The camera of a small drone hangs between two side brackets at the nose; this is the left one. Datum: the craft's centre, at the lower plate's top face; x left, y forward, z up.

- Two plates 1.5 mm thick, with faces at z 0 and 23, end at y 70.3. Each has an M2 clearance hole at x 13.2, y 67.9 for a screw into the bracket.
- The camera is 19 mm wide, with an M2 thread in its side and a 0.5 mm washer. It pivots at z 11.5, tilts 35 degrees up and should be movable by 4 mm, up to y 67.
- A 3.5 mm bar, tapped M2, runs to the opposite bracket at y 73.3, z 1.5.
- The lens, 13.6 mm wide, reaches 16 mm ahead of the pivot and needs protection in head-on knocks of 50 N, shared by both brackets.
- 3,000 a year.

Threads for M2 screws have to fit in thin rails, so I choose 7075 aluminium: a 2 mm rail gives five full turns. The bracket is milled from plate, which needs no mould at 3,000 a year.

Its inner face lies at x 10, half the camera's width plus the washer. Where plate and bar screws enter, it is 5.7 mm thick; elsewhere a 2.4 mm web is enough. Steps above and below stand in front of the plates' ends with 0.2 mm to spare, and small reliefs clear the corners.

Four 2.2 mm holes at 1.6 mm pitch overlap into a scalloped slot. The camera can move 4.8 mm, yet the screw cannot slide from one place to the next.

The front curves out to y 84.7, so that a flat wall meets metal before lens at any tilt and in every hole. The tilted lens's lower edge reaches 17.4 mm ahead of the pivot (16 and 6.8 mm combined), which is y 84.4 in the foremost hole and leaves 0.3 mm. A front at y 82.2 would be enough with the pivot at 63.8, but the lens could stand 2.2 mm proud in the foremost hole and 0.6 mm in the next one. A large window saves weight.

The part in build123d (millimetres):

```python
"""Left cheek: the left bracket, drawn flat.

The nose points to -x, so x here is the craft's y with its sign turned; y is the craft's z;
z is the thickness, outward from the inner face at the craft's x 10.
"""

import functools
import math
from build123d import *

HEIGHT = 23  # between the plates
MIDDLE = HEIGHT / 2
PLATE = 1.5
M2 = 2
M2_CLEAR = 2.2


def polar(r, angle, centre=(0, 0)):
    return (centre[0] + r * math.cos(math.radians(angle)), centre[1] + r * math.sin(math.radians(angle)))


NOSE_SCREW = (13.2, -67.9)
CAGE_X = 10
CAGE_PAD = 5.7
NOSE_Y = -70.3
BAR_AT = (-73.3, 1.5)
BAR_BOSS_R = 3
CHEEK_WEB, CHEEK_RAIL, PAD_END, RAMP_FOOT = 2.4, 2, -66, 19
STEP_Y = NOSE_Y - 0.2  # clear of the plates' ends
CHEEK_TIP, CHEEK_LOBE_R, CHEEK_CORNER = -80.7, 2.7, 1.1  # the tip keeps the front ahead of the tilted lens in every hole
PIVOT_FIRST, PIVOT_PITCH, PIVOT_HOLES = -67, 1.6, 4
BAR_SPOT_D, BAR_SPOT_DEPTH = 4, 0.6
RELIEF_D, RELIEF_OFF = 1.6, 0.55  # lets the plate's end into the step
CHEEK_OUTLINE = [(*BAR_AT, BAR_BOSS_R), (STEP_Y, -PLATE, 0), (STEP_Y, 0, 0), (-61.9, 0.5, 0.5), (-63.9, MIDDLE - CHEEK_LOBE_R - CHEEK_CORNER, -CHEEK_CORNER),
                 (-62.1, MIDDLE, CHEEK_LOBE_R), (-63.9, MIDDLE + CHEEK_LOBE_R + CHEEK_CORNER, -CHEEK_CORNER), (-61.9, HEIGHT - 0.5, 0.5), (STEP_Y, HEIGHT, 0),
                 (STEP_Y, HEIGHT + PLATE, 0), (-73.6, HEIGHT + PLATE - 3, 3), (CHEEK_TIP, MIDDLE, 4)]
CHEEK_WINDOW = [(-66.6, CHEEK_RAIL + CHEEK_CORNER, CHEEK_CORNER), (-66.2, MIDDLE, -3.7), (-66.6, HEIGHT - CHEEK_RAIL - CHEEK_CORNER, CHEEK_CORNER),
                (-73.4, HEIGHT - CHEEK_RAIL - 1.5, 1.5), (CHEEK_TIP, MIDDLE, 1.6), (-75.5, 6, CHEEK_CORNER), (*BAR_AT, -BAR_BOSS_R), (-69.4, CHEEK_RAIL + CHEEK_CORNER, CHEEK_CORNER)]


def chain(circles):
    """The face inside a chain of circles and their tangents, given anticlockwise."""
    tangents = []
    for (x0, y0, r0), (x1, y1, r1) in zip(circles, circles[1:] + circles[:1]):
        outward = math.degrees(math.atan2(y1 - y0, x1 - x0) - math.acos((r0 - r1) / math.hypot(x1 - x0, y1 - y0)))
        tangents.append((polar(r0, outward, (x0, y0)), polar(r1, outward, (x1, y1))))
    with BuildSketch(mode=Mode.PRIVATE) as face:
        with BuildLine():
            for (start, end), (onward, _) in zip(tangents, tangents[1:] + tangents[:1]):
                line = Line(start, end)
                if math.dist(end, onward) > 1e-6:
                    TangentArc(end, onward, tangent=line % 1)
        make_face()
    return face.sketch


PIVOTS = [(PIVOT_FIRST + k * PIVOT_PITCH, MIDDLE) for k in range(PIVOT_HOLES)]
RELIEFS = [(STEP_Y + RELIEF_OFF, -RELIEF_OFF), (STEP_Y + RELIEF_OFF, HEIGHT + RELIEF_OFF)]
RAMP_TOP = RAMP_FOOT + CAGE_PAD - CHEEK_WEB
PAD_CORNER = (PAD_END, CHEEK_RAIL + CHEEK_CORNER)


@functools.cache
def make_left_cheek():
    with BuildPart() as cheek:
        with BuildSketch():
            with Locations((PAD_END, MIDDLE)):
                Rectangle(2 * HEIGHT, 2 * HEIGHT)
        extrude(amount=CHEEK_WEB)
        with BuildSketch():  # lower pad and the cross bar's boss
            with Locations(PAD_CORNER):
                Rectangle(PAD_END - BAR_AT[0], PAD_CORNER[1] + PLATE, align=Align.MAX)
            with Locations(BAR_AT):
                Circle(BAR_BOSS_R)
        extrude(amount=CAGE_PAD)
        with BuildSketch(Plane.YZ.offset(PAD_END)):  # upper pad with its ramp
            Polygon((RAMP_FOOT, CHEEK_WEB), (HEIGHT + PLATE, CHEEK_WEB), (HEIGHT + PLATE, CAGE_PAD), (RAMP_TOP, CAGE_PAD), align=None)
        extrude(amount=-HEIGHT)
        with BuildSketch():
            add(chain(CHEEK_OUTLINE))
            add(chain(CHEEK_WINDOW), mode=Mode.SUBTRACT)
            with Locations(*RELIEFS):
                Circle(RELIEF_D / 2, mode=Mode.SUBTRACT)
            with Locations(*PIVOTS):
                Circle(M2_CLEAR / 2, mode=Mode.SUBTRACT)
        extrude(amount=CAGE_PAD, dir=(0, 0, 1), mode=Mode.INTERSECT)
        with Locations((*BAR_AT, CAGE_PAD)):
            CounterBoreHole(M2_CLEAR / 2, BAR_SPOT_D / 2, BAR_SPOT_DEPTH)
        with Locations(*[(NOSE_SCREW[1], y, NOSE_SCREW[0] - CAGE_X) for y in (CHEEK_RAIL / 2, HEIGHT - CHEEK_RAIL / 2)]):
            Cylinder(M2 / 2, CHEEK_RAIL + 1, rotation=(90, 0, 0), mode=Mode.SUBTRACT)
    return cheek.part


result = make_left_cheek()
```
